Two hubs of a robot's arm each have a round recess with the reducer's screws in it. A cap closes each one, facing up on one hub and down on the other. 3,000 caps a year, all alike.

Measured from the hub's axis and its flat face:

- The recess is 108 mm across.
- Four M4 threads lie on a 96 mm circle, at 45° to the arm. Each is in a boss 11 mm wide that stands in the recess, flush with the hub's face.
- On the larger hub, a 6 mm gauge hole at 59.5 mm radius must be covered too.
- The smaller hub is 128 mm across, and the cap must not overhang it.
- The cap comes off whenever the joint is zeroed.
- Screw heads, 7.6 mm across and 2.2 mm high, must not stand proud: cables brush over the arm.
- No load but a hand's. The arm is yellow.

The gauge hole ends 62.5 mm from the axis and the hub at 64, which settles the rim at 126 mm across.

At 3,000 a year a simple mould pays, and ABS coloured through needs no paint. The crown is 2 mm thick and the flank a little more. The cap stands 7 mm high, and its flank slopes in to 114 mm, so that cables slide over it. The outer shoulder has R3 and the inner one R1, which keeps the wall even round the bend.

Each screw sits in a 9 mm well, 4.5 mm deep, so its head ends more than 2 mm under the surface. Bosses carry the wells down to the hub's face, and 2.5 mm of plastic lies under each head: tightening squeezes the boss and does not bend the crown.

Wells and bosses have 2° of draft. The gate is in the middle of the inside, where its mark is hidden.

The model, in build123d:

```python
"""Hub cap."""

import math
from types import SimpleNamespace as Sizes
from build123d import *

DRAFT = 1.5
POCKET_DRAFT = 2
PAD_FILLET = 1.5
CLEAR = {3: 3.4, 4: 4.5, 5: 5.5, 6: 6.6, 10: 11}


def ring_of(circle, count, start=0):
    """Points on a bolt circle."""
    return [(circle / 2 * math.cos(a), circle / 2 * math.sin(a)) for a in (math.radians(start + k * 360 / count) for k in range(count))]


CAP = Sizes(rim=126, top=114, height=7, wall=2, screws=ring_of(96, 4, 45), well=9, seat=2.5, pip=3, land=1)
ON = (Align.CENTER, Align.CENTER, Align.MIN)
CENTRE = [(0, 0)]


def level(z):
    return Plane.XY.offset(z)


def rounds(points, d, z0, z1, mode=Mode.ADD, plane=Plane.XY):
    """Cylinders between two heights over a plane."""
    with Locations(*[plane.location * Pos(x, y, min(z0, z1)) for x, y in points]):
        Cylinder(d / 2, abs(z1 - z0), align=ON, mode=mode)


def holes(points, d, z0, z1, plane=Plane.XY):
    rounds(points, d, z0, z1, Mode.SUBTRACT, plane)


def extrude_drafted(sketch, amount, taper, mode=Mode.ADD, end_radius=0):
    """Extrudes a level sketch up or down, narrowing by the draft angle, and rounds the far end."""
    solids = []
    for face in sketch.faces():
        solid = Solid.extrude_taper(face if face.normal_at().Z > 0 else -face, (0, 0, abs(amount)), taper)
        z = face.center().Z
        if (solid.center().Z - z) * amount < 0:
            solid = solid.mirror(level(z))
        solids.append(solid.fillet(end_radius, solid.edges().group_by(Axis.Z)[-(amount > 0)]) if end_radius else solid)
    add(solids, mode=mode)


def fillet_feet(casting, z, radius=PAD_FILLET):
    """Rounds the foot of all that stands free on the casting's level faces at z."""
    floors = casting.faces().filter_by(Plane.XY).filter_by_position(Axis.Z, z - 0.01, z + 0.01)
    fillet([edge for face in floors for wire in face.inner_wires() for edge in wire.edges()], radius)


def half_section(*points):
    """Sketch to revolve about z, from (diameter, z) corners."""
    with BuildSketch(Plane.XZ) as section:
        with BuildLine():
            Polyline(*[(d / 2, z) for d, z in points], close=True)
        make_face()
    return section.sketch


def discs(points, d, z):
    with BuildSketch(level(z)) as sketch:
        with Locations(*points):
            Circle(d / 2)
    return sketch.sketch


def drafted(height, angle=DRAFT):
    return height * math.tan(math.radians(angle))


c = CAP
with BuildPart() as cap:
    ceiling, skirt = c.height - c.wall, c.rim - 2 * drafted(c.land, POCKET_DRAFT)
    revolve(half_section((c.rim, 0), (skirt, c.land), (c.top, c.height), (0, c.height), (0, ceiling), (c.top - c.wall, ceiling), (c.rim - 2 * c.wall, 0)), Axis.Z)
    for z, radius in ((c.height, 1.5 * c.wall), (ceiling, c.wall / 2)):
        fillet(cap.edges().filter_by(GeomType.CIRCLE).filter_by_position(Axis.Z, z - 0.01, z + 0.01), radius)
    extrude_drafted(discs(c.screws, c.well + 3.4, ceiling), -ceiling, POCKET_DRAFT)
    fillet_feet(cap, ceiling, c.wall / 2)
    extrude_drafted(discs(CENTRE, c.pip, ceiling), -ceiling, 1)  # what stays of the sprue
    extrude_drafted(discs(c.screws, c.well, c.height), c.seat - c.height, POCKET_DRAFT, Mode.SUBTRACT, c.wall / 4)
    holes(c.screws, CLEAR[4], 0, c.seat)

result = cap.part
```
